- Keeps a motor's stray field away from two magnetic angle sensors on the board behind it.
- It lies on a flat aluminium deck, z = 0, centred on the motor's axis.
- Four hexagonal board posts, 4 across flats with M2 studs, stand on it on Ø41 at 50°, 130°, 230° and 320°.
- Five live pins, Ø1.5, pass at radius 16: 246°, 270°, 294°, 332°, 352°.
- A Ø16 magnet sits on the shaft behind; the part must lift off over it.
- Eight screw holes of Ø4.8 in the deck, on Ø45 at 22.5° + 45° steps, stay open to a key.
- Cover posts, 3 across flats, stand on Ø44 at 34°, 146°, 214° and 304°.
- Dry, indoors. Make 2,000 a year.

A field is best led aside by soft iron, so this is a flat disc of DC01 sheet, 0.5 thick. Aluminium or austenitic stainless steel would let a steady field through.

The outline avoids its neighbours. The screw holes begin at radius 20.1, so the disc stops at Ø39.6. Only four round ears, Ø5, reach out to the board posts, which clamp them through Ø2.2 holes. No other fastening is needed. The centre hole is Ø17 and lifts over the magnet with 0.5 mm all round.

Five Ø4 holes keep the steel 1.25 mm from the live pins. With no bends and only round cuts, the part comes straight off the laser without a tool. Tumbling removes the burrs that could lift it off the deck, and zinc keeps it from rusting.

The model, in CadQuery:

```python
"""Shield plate."""

import math
import cadquery as cq

CLEAR = {2: 2.2, 2.5: 2.7, 3: 3.2, 4: 4.2}
LEAD_R, PHASE_TURNS, NTC_PIN_TURNS = 16, (246, 270, 294), (332, 352)
LEAD_TURNS = PHASE_TURNS + NTC_PIN_TURNS
LEAD_WAY_D = 4
STANDOFF_PCD = 41
STANDOFF_TURNS = (50, 130, 230, 320)
SHIELD_OD, SHIELD_ID, SHIELD_T, SHIELD_EAR_D = 39.6, 17, 0.5, 5


def polar(r, angle):
    return r * math.cos(math.radians(angle)), r * math.sin(math.radians(angle))


def spots(pcd, turns):
    return [polar(pcd / 2, turn) for turn in turns]


shield = (
    cq.Workplane("XY")
    .circle(SHIELD_OD / 2)
    .circle(SHIELD_ID / 2)
    .extrude(SHIELD_T)
    .pushPoints(spots(STANDOFF_PCD, STANDOFF_TURNS))
    .circle(SHIELD_EAR_D / 2)
    .extrude(SHIELD_T)
    .pushPoints(spots(STANDOFF_PCD, STANDOFF_TURNS))
    .circle(CLEAR[2] / 2)
    .cutBlind(SHIELD_T)
    .pushPoints(spots(2 * LEAD_R, LEAD_TURNS))
    .circle(LEAD_WAY_D / 2)
    .cutBlind(SHIELD_T)
)

result = shield
```
